When a driverless stacker has to be moved by hand, the operator steers it by a tiller. This arm joins the tiller's hinge to its control head.

- The hinge ends in a plug, 33.2 x 53.2 mm with corners of 3 mm radius and 70 long, with an M8 thread 30 mm above its shoulder, facing the operator.
- The head has the same plug, 60 long, with its thread 30 mm below the shoulder.
- With the hinge's plug held upright (at rest it leans 9° toward the operator), the head's shoulder lies 560 mm above the hinge's and 99 mm toward the vehicle, and is tilted back by 20°.
- A 5 mm cable runs between them and must be hidden.
- The operator pushes or pulls with up to 300 N, 230 mm beyond the head's shoulder.
- 100 a year. The arm is in plain view.

The plugs and the hidden cable both ask for a rectangular tube. I take 60 x 40 x 3 mm in S235; its 54 x 34 mm inside slides over the plugs once the weld seam in it is ground flush for 75 mm from each end. The seam can stand 1 mm high, and the plugs leave only 0.8 mm.

The 20° tilt is spread over one bend of 900 mm radius. A tight bend would flatten the walls of such a tube, and would look like a kink. Each end stays straight for 130 mm, well past the plugs.

With 300 N about 0.8 m from the hinge, the moment is 240 N m. The section's modulus across its 40 mm depth is 7,160 mm³, which gives 34 MPa, so the tube between its plugs has plenty in hand against misuse.

One 9 mm hole in the front wall, 30 mm from each end, takes an M8 screw that draws the plug against that wall. The back stays whole.

That leaves 0.8 mm free behind each plug, and there the screw alone is too weak. A pull of 300 N puts about 7.7 kN on the hinge's screw, 30 mm from the tube's end, but the 3 mm wall under its head yields from about 2 kN. The arm would work loose and rock by up to 9 mm at the grips. So a steel shim is glued to the tube's back wall behind each plug, as long as the plug and 47 mm wide. With its glue it is 0.7 mm thick, or as much as leaves 0.1 mm in the tube at hand. The plug then bears on both walls, and the screw only keeps it in place. The rock at the grips falls to an eighth, about 1 mm.

The 240 N m now presses on the walls with about 5 kN near each end of the hinge's plug. Plug and shim are flat to within 3.5 mm of the side walls, so this bends the wall beside each corner with about 170 MPa on average, but with twice that, 340 MPa, at the plug's very ends. S235 yields at 235, so the first full pull makes the wall give slightly there. It would fold only from 1.5 times the yield stress, about 350 MPa, and as it gives, the rest of the plug's length takes more of the load.

The model, in OpenSCAD:

```openscad
// Tiller arm.

$fn = 96;

clear_8 = 9;  // ISO 273 medium
tiller_tube = [40, 60, 3];
tiller_feeds = [130, 130];
tiller_bend = 20;
tiller_r = 900;
tiller_plugs = [70, 60];  // lengths of the hinge's and the head's plug
tiller_shim = [0.7, 47];  // thickness, with glue, and width of the shim behind each

depth = tiller_tube[0];
width = tiller_tube[1];
wall = tiller_tube[2];
bend_steps = 80;
eps = 0.01;

// Side line of the bent arm, x off its centre line, run on past both ends by over.
function side(x, over) = concat(
    [[x, -over]],
    [for (i = [0:bend_steps])
        let (a = tiller_bend * i / bend_steps)
        [-tiller_r + (tiller_r + x) * cos(a), tiller_feeds[0] + (tiller_r + x) * sin(a)]],
    [[-tiller_r + (tiller_r + x) * cos(tiller_bend) - (tiller_feeds[1] + over) * sin(tiller_bend),
      tiller_feeds[0] + (tiller_r + x) * sin(tiller_bend) + (tiller_feeds[1] + over) * cos(tiller_bend)]]
);

function reversed(points) = [for (i = [len(points) - 1:-1:0]) points[i]];

module bent_bar(depth, width, over = 0) {
    rotate([90, 0, 0])
        linear_extrude(width, center = true)
            polygon(concat(side(depth / 2, over), reversed(side(-depth / 2, over))));
}

module tiller_tip() {
    translate([-tiller_r, 0, tiller_feeds[0]])
        rotate([0, -tiller_bend, 0])
            translate([tiller_r, 0, tiller_feeds[1]])
                children();
}

// Glued to the back wall, so that the plug bears on both walls.
module shim(z0, z1) {
    translate([wall - depth / 2 - eps, -tiller_shim[1] / 2, z0])
        cube([tiller_shim[0] + eps, tiller_shim[1], z1 - z0]);
}

// Through the front wall only.
module bore(d, z) {
    translate([0, 0, z])
        rotate([0, 90, 0])
            cylinder(d = d, h = depth);
}

difference() {
    bent_bar(depth, width);
    difference() {
        bent_bar(depth - 2 * wall, width - 2 * wall, eps);
        shim(-2 * eps, tiller_plugs[0]);
        tiller_tip() shim(-tiller_plugs[1], 2 * eps);
    }
    bore(clear_8, 30);
    tiller_tip() bore(clear_8, -30);
}
```
